Eight wires pass through the middle of a robot joint, and need a guard against the rotor, which spins round them at up to 1,610 rpm in an 11 mm bore. The guard turns with the joint's output: it is bonded into a cap whose 9.5 mm bore runs 5.8 mm forward from the cap's inner face. Behind that face, the rotor reaches from 0.7 to 88.2 mm, with a plain bush of 10.08 mm bore in its last 6 mm; an encoder ring of 10.05 mm bore, which must follow the output, sits at 88.8 to 90.4 mm, and a circuit board with a 12 mm hole at 91.7 to 93.3 mm. Only friction loads it. Yearly need: 100.

The guard must be thin, straight and smooth inside, so I start from drawn 6063 tube, 12 mm outside and 8 mm inside, and turn the outside to 10 mm. It then clears the rotor's bore by 0.5 mm all round and leaves the wires the full 8 mm. Tube drawn to 10 mm would save that cut, but it can be several hundredths under size or out of round, and a journal of 9.96 mm takes only 0.02 mm a side off it: the journal would not clean up.

The guard is turned on the end of the long tube, with a live centre in the free end because the wall comes down to 1 mm, and is parted off at 100.1 mm. The front 5.8 mm go down to 9.47 mm for the bonded seat; the step stops against the cap's inner face and sets the tube's position along the axis. The rear 14 mm are turned to 9.96 mm, for a running fit in the bush. This one journal serves both the bush and the encoder ring, so the ring runs true to the bush.

The rear end stands 1 mm beyond the board, which keeps the wires off the edge of its hole. Both ends are chamfered inside, where the wires bend and twist.

CAD program (build123d, mm):

```python
"""Cable tube 25. Turns with the output: it guards the cable, and takes the output's encoder ring back to the board. Its turned rear end runs in a bush in the rotor shaft. The cap's inner face lies at z = 17.2, and +z points forward."""

from typing import NamedTuple
from build123d import *

BOARD_T = 1.6


class Size(NamedTuple):
    """One size of joint module. z = 0 is the seam between its two links, and the output faces +z."""

    spigot: float  # what the link slides over
    flange: float  # motor housing's flange and its bolt circle
    flange_pcd: float
    bore: float  # crossed-roller bearing, 8 wide and 16 larger outside
    spline: float  # circular spline: diameter, thickness, seat, bolt circle
    spline_t: float
    spline_z: float
    spline_pcd: float
    teeth: float  # flexspline: diameter, length, bolt circle
    cup: float
    cup_pcd: float
    stator: float  # frameless motor: outside, bore, length, magnet ring's bore
    stator_bore: float
    stator_l: float
    drum: float
    screw: float
    screws: int  # in each of the circles of cup, spline and flange
    lengths: tuple  # screws of cup, spline, flange, end shield and board
    ratio: int
    brake: float  # its length

    spline_front = property(lambda s: s.spline_z + s.spline_t)
    nose_z = property(lambda s: s.spline_front - s.cup)
    nose = property(lambda s: s.cup_pcd + 2 * s.screw + 2)
    stator_back = property(lambda s: STATOR_Z - s.stator_l)
    barrel = property(lambda s: s.stator + 4 * s.screw)
    barrel_pcd = property(lambda s: (s.stator + s.barrel) / 2)
    barrel_end = property(lambda s: s.stator_back - 2)
    shield_back = property(lambda s: s.barrel_end - SHIELD_T)
    rear_bearing = property(lambda s: s.shield_back + 2)
    brake_back = property(lambda s: s.shield_back - s.brake)
    board_z = property(lambda s: s.brake_back - BOARD_LIFT)
    lead_r = property(lambda s: max(20, s.stator_bore / 2 + 2))


STATOR_Z = -23
CABLE_TUBE = 10
CABLE_SEAT = 9.5
CABLE_BORE = 8
SHIELD_T = 4.5
BOARD_LIFT = 6
TUBE_JOURNAL, TUBE_JOURNAL_L = CABLE_TUBE - 0.04, 14  # the cable tube is turned for its bush and its encoder ring
SIZE_25 = Size(118, 113, 105, 80, 85, 10, 8, 75, 63.5, 24, 34, 76, 46, 22, 34, 4, 12, (10, 20, 14, 12, 30), 160, 17)


def half_section(*points):
    """Half section of a round piece on the XZ plane, from corners (diameter, z) or (diameter, z, chamfer)."""
    spots, outline = [Vector(p[0] / 2, p[1]) for p in points], []
    for k, point in enumerate(points):
        here, neighbours = spots[k], (spots[k - 1], spots[(k + 1) % len(spots)])
        outline += [here + (other - here).normalized() * point[2] for other in neighbours] if len(point) > 2 else [here]
    with BuildSketch(Plane.XZ) as section:
        with BuildLine():
            Polyline(*outline, close=True)
        make_face()
    return section.sketch


def tube_ends(s):
    return s.board_z - BOARD_T - 1, s.spline_front + 5


s = SIZE_25

(rear, front), shoulder, seat = tube_ends(s), s.spline_front - 0.8, CABLE_SEAT - 0.03
with BuildPart() as tube:
    revolve(half_section((CABLE_BORE, rear, 0.3), (TUBE_JOURNAL, rear, 0.3), (TUBE_JOURNAL, rear + TUBE_JOURNAL_L), (CABLE_TUBE, rear + TUBE_JOURNAL_L),
                         (CABLE_TUBE, shoulder), (seat, shoulder), (seat, front, 0.2), (CABLE_BORE, front, 0.3)), Axis.Z)

result = tube.part
```
